- Between two figure wheels of a pipette's counter, this part passes on one figure per turn of the lower wheel, and holds the upper wheel still in between.
- It turns on a 1 mm steel pin, 7.7 mm from the wheels' axis. Heights count from its underside.
- Lower wheel: a figure band of 6.05 mm radius ends at −0.45 mm. A smooth, notched rim of 5.83 mm radius ends at 0.85 mm. Two carry teeth follow, up to 2.05 mm.
- Upper wheel: 20 teeth, module 0.55, shift −0.4, at 2.25–3.55 mm; then its own 6.05 mm band.
- A second copy stands on this one, 6.5 mm higher.
- A turning barrel of 4.4 mm radius has its axis 7.86 mm away.
- Hand speed and light friction only; no grease; steam at 121 °C.
- 100,000 a year, two to a pipette.

The lower wheel's two teeth must give a quarter turn, so the pinion has eight teeth of module 0.55. So few would be undercut at the root. A shift of +0.4 thickens them and suits the wheels' −0.4. PVDF, injection moulded, runs dry on the steel pin and bears steam.

- **Long and short teeth:** every second tooth starts at the underside; the others start at 1.3 mm. Between carries two long teeth straddle the smooth rim and block rotation. The short tooth between them passes 0.45 mm above the rim.
- **Tip radius:** 2.87 mm, which leaves 7.86 − 4.4 − 2.87 = 0.59 mm to the barrel.
- **Toothed height:** 3.1 mm. It overlaps the upper gear by 0.85 mm and stops 0.45 mm below that wheel's band.
- **Hub:** 2.6 mm across, up to 6.5 mm. It carries the next pinion at the right height and passes the band with 7.7 − 6.05 − 1.3 = 0.35 mm to spare.
- **Bore:** 1.12 mm, for free running.

The model, in build123d:

```python
"""Carry pinion. Eight teeth, of which every second is long and rides the lower wheel's rim. The hub spaces it, clear of both drums."""

from math import acos, cos, degrees, radians, tan
from build123d import *

DRAFT = 0.6
SLOPE = tan(radians(DRAFT))
CARRY_M = 0.55
CARRY_SHIFT = 0.4
PINION_TEETH = 8
PINION_R = 2.87
PINION_HUB_D = 2.6
BAND_T = 2.5
RIM_NOTCH = 1.3
WHEEL_PITCH = 6.5
PINION_GAP = 0.45
PINION_T = WHEEL_PITCH - BAND_T - 2 * PINION_GAP
AXLE_PLAY = 0.06
PINION_AXLE_D = 1
UP = (Align.CENTER, Align.CENTER, Align.MIN)


def level(h):
    return Plane.XY.offset(h)


def post(at, d, h0, h1, mode=Mode.ADD):
    """A drafted pin or hole, d across at h0 and narrowing toward h1."""
    with Locations(Plane((*tuple(at)[:2], h0), z_dir=(0, 0, h1 - h0))):
        Cone(d / 2, d / 2 - SLOPE * abs(h1 - h0), abs(h1 - h0), align=UP, mode=mode)


def gear(module, teeth, shift=0, tip_r=None, only=None):
    """Involute teeth at 20 degrees with moulding backlash, the first along +x."""
    pitch_r = module * teeth / 2
    base_r, root_r, tip_r = pitch_r * cos(radians(20)), pitch_r - (1.25 - shift) * module, tip_r or pitch_r + (1 + shift) * module
    half = 90 / teeth + degrees((shift * tan(radians(20)) - 0.05) * module / pitch_r)

    def flank(r, side):
        involute = [degrees(tan(a) - a) for a in (radians(20), acos(min(base_r / r, 1)))]
        return Vector(r, 0).rotate(Axis.Z, side * (half + involute[0] - involute[1]))

    start = max(base_r, root_r)
    with BuildSketch() as tooth:
        with BuildLine():
            for side in (1, -1):
                ThreePointArc(*[flank(r, side) for r in (start, (start + tip_r) / 2, tip_r)])
            ThreePointArc(flank(tip_r, 1), (tip_r, 0), flank(tip_r, -1))
            Polyline(flank(start, 1), flank(start, 1) * 0.6, flank(start, -1) * 0.6, flank(start, -1))
        make_face()
    with BuildSketch() as wheel:
        Circle(root_r)
        add([Rot(Z=360 / teeth * k) * tooth.face() for k in only or range(teeth)])
    return wheel.face()


teeth = (CARRY_M, PINION_TEETH, CARRY_SHIFT, PINION_R)
with BuildPart() as pinion:
    extrude(gear(*teeth, only=range(1, PINION_TEETH, 2)), RIM_NOTCH)
    extrude(level(RIM_NOTCH) * gear(*teeth), PINION_T - RIM_NOTCH)
    post((0, 0), PINION_HUB_D, PINION_T, WHEEL_PITCH)
    Hole(PINION_AXLE_D / 2 + AXLE_PLAY)

result = pinion.part
```
